Needed 60,000 times a year: the outer half of a toy dinosaur's front right leg, which carries a free wheel. The origin is the wheel's axis on the joint plane; x runs outward, y back, z up. The 3.5 mm axle has a 6.8 mm collar from x -6.3 to -5.3, and the tyre's inner side is at x 17. The inner half has a lip 1.2 mm high and 2.5 mm holes through 1.5 mm floors at (y 4.5, z 6.5), (26, 22), (49.5, 60) and (20, 56). A knee ring, 27.6 mm across, and a cap with a 1.6 mm pilot in its stem sit at (28, 37.5). A lens with end tabs of 6 x 1.2 mm straddles the joint at (-6.5, 20.6), facing 50 degrees above forward. When the wheel is pulled outward with 90 N, the thigh's top leans on the body.

This half takes the wheel's pull, so the bearing comes first. A boss, 6.4 mm across, runs from the foot's end wall back past the joint to x -5, where it faces the collar with 0.3 mm of play. The collar bears on about 20 mm², so 90 N is 4.5 MPa. Its bore is narrowest, 3.7 mm, at x 5 and widens both ways by its draft.

Four posts take 2.2 x 6.5 mm screws, which bite 5 mm. Even if one took all 90 N, its post would see under 9 MPa around the thread.

The shell is ABS, moulded with 2 mm walls. The foot is a drum that ends at x 16.4, 0.6 mm short of the tyre. The knee has a flat seat, 28 mm across, with a hole for a screw from inside. Three 1.3 mm ribs stiffen the thigh's top where it leans on the body. A stepped rim takes the inner half's lip, and notched ribs hold the lens.

The model, in CadQuery:

```python
"""Front right outer shell, drawn as the left one and mirrored at the end.

The origin is on the floor midway between the toy's axles; x points to its left, y to its tail, z up.
In the finished piece the wheel's axis crosses the joint plane at (-43, -62, 24), and outward is -x.
"""

import math
import cadquery as cq

WALL = 2.0
SEAM_DRAFT = 3  # of the skin, where the mould parts
DRAFT = 0.7  # of bosses, ribs and bores
TAPER = math.tan(math.radians(DRAFT))
GROOVE, GROOVE_DEPTH = 0.6, 0.5  # panel lines
LIP, LIP_HEIGHT, LIP_PLAY = 0.95, 1.2, 0.1  # stepped seam
RIB = 1.3
PLAY = 0.15  # round a piece that another one traps
FAR = 70  # beyond the widest shell
SCREW_PILOT, SCREW_CLEAR, SCREW_POST = 1.65, 2.5, 4.3
AXLE_Z = 24
FRONT_Y = -62
AXLE_BORE = 3.7
BEARING_D = 6.4
AXLE_COLLAR = -4.8
COLLAR = 1.0
LEG_SEAM, LEG_INSIDE, FOOT_X, FOOT_R = 43, 30.4, 59.4, 18.4
KNEE_R = 13.8
BEARING_WAIST = 48

# The front leg; outlines are (y, z)
AXLE, KNEE, KNEE_SEAT = (FRONT_Y, AXLE_Z), (-34, 61.5), 51.7
SHIN = ((-29, 66), (-41, 63), (-51, 56), (-63, 50), (-76.5, 38.5), (-82.5, 25), (-76.5, 10), (-62, 4), (-47, 10.5), (-35, 26), (-27, 42), (-23, 55))
SHIN_CROWN = ((-33, 58), (-39, 56), (-46, 49), (-57, 42), (-68, 33), (-72, 25), (-69, 17), (-62, 13), (-53, 17), (-43, 29), (-35, 43), (-31, 53))
SHIN_FULL = 2.8
SHIN_FACETS = (((53.5, 0, 0), (1, 0, 0)),)
THIGH = ((-51, 84), (-49.5, 71), (-41, 62), (-25, 59.5), (-11, 65.5), (-3, 79), (-6, 94), (-17, 104), (-31, 106), (-45, 99))
THIGH_CROWN = ((-38, 84), (-39, 75), (-35, 70), (-28, 68), (-21, 73), (-16, 81), (-16, 89), (-20, 94), (-26, 95), (-34, 91))
THIGH_X, THIGH_FULL = 55.5, 2.7
THIGH_FACETS = (((52, -43, 87), (0.93, -0.34, 0.1)), ((51.5, -13, 72), (0.78, 0.45, -0.44)))
THIGH_LINES = (((-14, 101), (-18, 99), (-22, 84), (-33, 74)),)
THIGH_FIELDS = (
    ((-54, 91), (-44, 91.3), (-29, 95.3), (-31, 91.2), (-45, 87), (-54, 87)),
    ((-54, 82.8), (-47, 82.6), (-38, 85), (-39.5, 80.6), (-46.5, 78.4), (-54, 78.6)),
)
SHIN_LINES = (((-50, 50), (-42, 43)), ((-27, 48), (-36, 45.5), (-43, 39)))
SHIN_FIELDS = (((-85, 25.7), (-77, 26.7), (-77.5, 24), (-85, 23)),)
SCREWS = ((-57.5, 30.5), (-36, 46), (-12.5, 84), (-42, 80))
SPIGOT = (-27, 95)

LENS_AT, LENS_ANGLE, LENS_DEPTH = (-68.5, 44.6), 130, 6.6  # on the front of the shin; angles in the side view run from +y toward +z
LENS = ((-3.5, -9.5), (3.5, -9.5), (8.8, -2), (8.3, 5), (4.5, 9.3), (-4.5, 9.3), (-8.3, 5), (-8.8, -2))
TAB_WIDTH, TAB, TAB_REACH = 6, 1.2, 2.6  # tabs of the lenses
GEARBOX_X = 41.5


def rod(start, way, length, d, d_end=None):
    """A round post or hole; d_end tapers it."""
    start, way = cq.Vector(start), cq.Vector(way)
    if d_end is None:
        return cq.Solid.makeCylinder(d / 2, length, start, way)
    return cq.Solid.makeCone(d / 2, d_end / 2, length, start, way)


def boss(at, small_x, large_x, d):
    """A post or cored hole across the toy, at (y, z), of size d at small_x, which widens by its draft."""
    length = abs(large_x - small_x)
    return rod((small_x, *at), (large_x - small_x, 0, 0), length, d, d + 2 * length * TAPER)


def block(x0, x1, y0, y1, z0, z1):
    corner = cq.Vector(min(x0, x1), min(y0, y1), min(z0, z1))
    return cq.Solid.makeBox(abs(x1 - x0), abs(y1 - y0), abs(z1 - z0), corner)


def faceted(a, b):
    """A solid with flat faces through two rings of corners."""
    sides = [(a[k - 1], a[k], b[k], b[k - 1]) for k in range(len(a))]
    faces = [
        cq.Face.makeFromWires(cq.Wire.makePolygon([cq.Vector(*p) for p in corners], close=True))
        for corners in (a, b, *sides)
    ]
    return cq.Solid.makeSolid(cq.Shell.makeShell(faces))


def grown(points, out):
    """A polygon with each side moved outward."""
    points = [complex(*p) for p in points]
    turn = math.copysign(1, sum((a.conjugate() * b).imag for a, b in zip(points, points[1:] + points[:1])))
    ways = [(b - a) / abs(b - a) * -1j * turn for a, b in zip(points[-1:] + points, points + points[:1])]
    moved = [p + out * (a + b) / (1 + (a.conjugate() * b).real) for p, a, b in zip(points, ways, ways[1:])]
    return [(p.real, p.imag) for p in moved]


def prism(points, x0, x1=FAR, draft=DRAFT):
    """A (y, z) polygon drawn across the toy; it widens toward x1 by the draft."""
    wider = grown(points, abs(x1 - x0) * math.tan(math.radians(draft)))
    return faceted([(x0, *p) for p in points], [(x1, *p) for p in wider])


def tower(points, z0, z1, draft):
    """An (x, y) polygon drawn along z; it widens toward z1 by the draft."""
    wider = grown(points, abs(z1 - z0) * math.tan(math.radians(draft)))
    return faceted([(*p, z0) for p in points], [(*p, z1) for p in wider])


def oblong(a0, a1, b0, b1):
    return [(a0, b0), (a1, b0), (a1, b1), (a0, b1)]


def stroke(points, width=GROOVE):
    """The polygon round a line of that width."""
    points = [complex(*p) for p in points]
    ways = [(b - a) / abs(b - a) * 1j for a, b in zip(points, points[1:])]
    sides = [width / 2 * (a + b) / (1 + (a.conjugate() * b).real) for a, b in zip(ways[:1] + ways, ways + ways[-1:])]
    return [(p.real, p.imag) for p in [p + s for p, s in zip(points, sides)] + [p - s for p, s in zip(points, sides)][::-1]]


def joined(bodies):
    return bodies[0].fuse(*bodies[1:]).clean()


def spaced(points, count):
    """Points at even steps along a finely drawn curve."""
    run = [0.0]
    for a, b in zip(points, points[1:]):
        run.append(run[-1] + (b - a).Length)
    spots = [points[0]]
    for k in range(1, count - 1):
        s = run[-1] * k / (count - 1)
        i = max(n for n, r in enumerate(run) if r <= s)
        spots.append(points[i] + (points[i + 1] - points[i]) * ((s - run[i]) / (run[i + 1] - run[i])))
    return [*spots, points[-1]]


def evenly(points):
    """A smooth closed curve through evenly spaced points."""
    steps = len(points)
    return cq.Edge.makeSpline(points, periodic=True, parameters=[k / steps for k in range(steps + 1)])


def normals(grid):
    last, wide = len(grid) - 1, len(grid[0])
    return [
        [
            (row[(j + 1) % wide] - row[j - 1]).cross(grid[min(i + 1, last)][j] - grid[max(i - 1, 0)][j]).normalized()
            for j in range(wide)
        ]
        for i, row in enumerate(grid)
    ]


def contours(outline, crown, rise, full):
    curves = [cq.Edge.makeSpline([cq.Vector(0, *p) for p in line], periodic=True) for line in (outline, crown)]
    rings = [[curve.positionAt(k / 28) for k in range(28)] for curve in curves]
    inset = sum((a - b).Length for a, b in zip(*rings)) / 28
    lean = math.tan(math.radians(SEAM_DRAFT)) * rise / inset
    arc = [(math.sin(t) ** (2 / full), 1 - math.cos(t) ** (2 / full)) for t in (k * math.pi / 120 for k in range(60))] + [(1, 1)]
    edge = spaced([cq.Vector(rise * (u + 0.06 * v) / 1.06, inset * (v + lean * u) / (1 + lean), 0) for u, v in arc], 8)
    grid = [[a + (b - a) * (p.y / inset) + cq.Vector(p.x, 0, 0) for a, b in zip(*rings)] for p in edge]
    return grid, normals(grid)


def pillow(outline, crown, face, full, out, facets):
    """A body that swells from its outline on the leg's seam to a flat crown at x = face, grown by out; facets are planes that slice it."""
    wires = []
    for k, (points, ways) in enumerate(zip(*contours(outline, crown, face - LEG_SEAM, full))):
        row = [p + n * out for p, n in zip(points, ways)]
        flat = {0: LEG_SEAM, 7: face + out}
        row = [cq.Vector(flat.get(k, LEG_SEAM + p.x), p.y, p.z) for p in row]
        wires.append(cq.Wire.assembleEdges([evenly(row)]))
    body = cq.Solid.makeLoft(wires)
    for point, way in facets:
        start = cq.Vector(*point) + cq.Vector(*way).normalized() * out
        body = body.cut(rod(start, way, FAR, 4 * FAR))
    return body


def armoured(body, lines, sunk):
    """The skin body(0) with panel lines and sunk fields."""
    cutters = [prism(field, LEG_SEAM - 10) for field in (*map(stroke, lines), *sunk)]
    return joined([body(0.0).cut(*cutters), body(-GROOVE_DEPTH)])


def seam_face(bodies):
    """The section of bodies where they lie on the seam."""
    return joined([cq.Workplane(obj=body).faces("<X").val() for body in bodies])


def rebate():
    """A band along the seam between two depths under the skin."""
    ring = seam_face(leg_bodies(LIP + LIP_PLAY - WALL)).cut(seam_face(leg_bodies(-WALL - 0.3)))
    return [cq.Solid.extrudeLinear(face, cq.Vector(LIP_HEIGHT + LIP_PLAY, 0, 0)) for face in ring.Faces()]


def screw_post(at, depth=7):
    """The boss that a screw bites in, and its pilot hole."""
    return boss(at, LEG_SEAM, FAR, SCREW_POST), boss(at, LEG_SEAM + depth, LEG_SEAM, SCREW_PILOT - 2 * TAPER * (depth - 5))


def tab(root, top, way, out=0.0, back=0.8):
    """A lens's tab, which reaches on behind the wall beside its window; in the lens's frame."""
    return block(-TAB_WIDTH / 2 - out, TAB_WIDTH / 2 + out, way * (root - back), way * (root + TAB_REACH + out), top - TAB - out, top + out)


def tab_seat(root, top, way, x1):
    """The rib behind the wall, in whose notch such a tab lies."""
    return prism(oblong(way * (root + 0.7), way * (root + TAB_REACH + 1.2), top - TAB - 1.3, 1), 0, x1)


def shin(out):
    return pillow(SHIN, SHIN_CROWN, 2 * LEG_SEAM - LEG_INSIDE, SHIN_FULL, out, SHIN_FACETS)


def thigh(out):
    return pillow(THIGH, THIGH_CROWN, THIGH_X, THIGH_FULL, out, THIGH_FACETS)


def barrels(out):
    """The drums at the knee and behind the wheel."""
    def drum(at, x, r):
        length = x - LEG_SEAM + out
        return rod((LEG_SEAM, *at), (1, 0, 0), length, 2 * (r + out), 2 * (r + out - 2 * TAPER * length))
    return [drum(KNEE, KNEE_SEAT + 0.3, KNEE_R - 0.3), drum(AXLE, FOOT_X, FOOT_R)]


def leg_bodies(out):
    return [shin(out), thigh(out), *barrels(out)]


def leg_body(out, bodies):
    """Half a leg, grown by out, with the flat seat of its knee ring."""
    return joined(bodies).cut(boss(KNEE, KNEE_SEAT + out, FAR, 2 * (KNEE_R + 0.2 - out)))


LENS_WAY = math.radians(LENS_ANGLE)
LENS_PLACE = cq.Location(cq.Plane(origin=(LEG_SEAM, *LENS_AT), xDir=(1, 0, 0), normal=(0, math.cos(LENS_WAY), math.sin(LENS_WAY))))
LENS_TABS = [(abs(LENS[k][1]), TAB - LENS_DEPTH, way) for k, way in ((0, -1), (4, 1))]


def lens_holders():
    """Ribs and notches that trap the shin lens, and its window."""
    window = tower(grown(LENS, PLAY - 0.1), 6, -LENS_DEPTH - 0.2, 1)
    ribs = [tab_seat(*place, 20) for place in LENS_TABS]
    cuts = [window, *(tab(*place, PLAY) for place in LENS_TABS)]
    return [rib.moved(LENS_PLACE) for rib in ribs], [cut.moved(LENS_PLACE) for cut in cuts]


def thigh_ribs():
    """They stiffen the top of the outer shell, which leans on the torso when the wheel is pulled outward."""
    y, z = SPIGOT
    return [prism(oblong(y + step - RIB / 2, y + step + RIB / 2, z, z + 20), LEG_SEAM + LIP_HEIGHT + 0.3) for step in (-3, 3, 9)]


def make_front_left_outer_shell():
    posts, pilots = zip(*(screw_post(at) for at in SCREWS))
    ribs, cuts = lens_holders()
    collar_x = GEARBOX_X + AXLE_COLLAR + COLLAR + 0.3
    skin = [armoured(shin, SHIN_LINES, SHIN_FIELDS), armoured(thigh, THIGH_LINES, THIGH_FIELDS), *barrels(0.0)]
    hollow = leg_body(-WALL, leg_bodies(-WALL)).cut(*posts, *ribs, *thigh_ribs())
    bearing = boss(AXLE, collar_x, FOOT_X - 1, BEARING_D)
    bore = [boss(AXLE, BEARING_WAIST, end, AXLE_BORE) for end in (collar_x - 1, FAR)]
    knee_hole = rod((KNEE_SEAT + 1, *KNEE), (-1, 0, 0), WALL + 1.5, SCREW_CLEAR)
    return (
        leg_body(0.0, skin)
        .cut(*rebate())
        .clean()
        .cut(*hollow.Solids())
        .clean()
        .fuse(bearing)
        .clean()
        .cut(*bore)
        .cut(*pilots, *cuts, knee_hole)
        .clean()
    )


left = make_front_left_outer_shell()

result = cq.Workplane(obj=left).mirror("YZ")
```
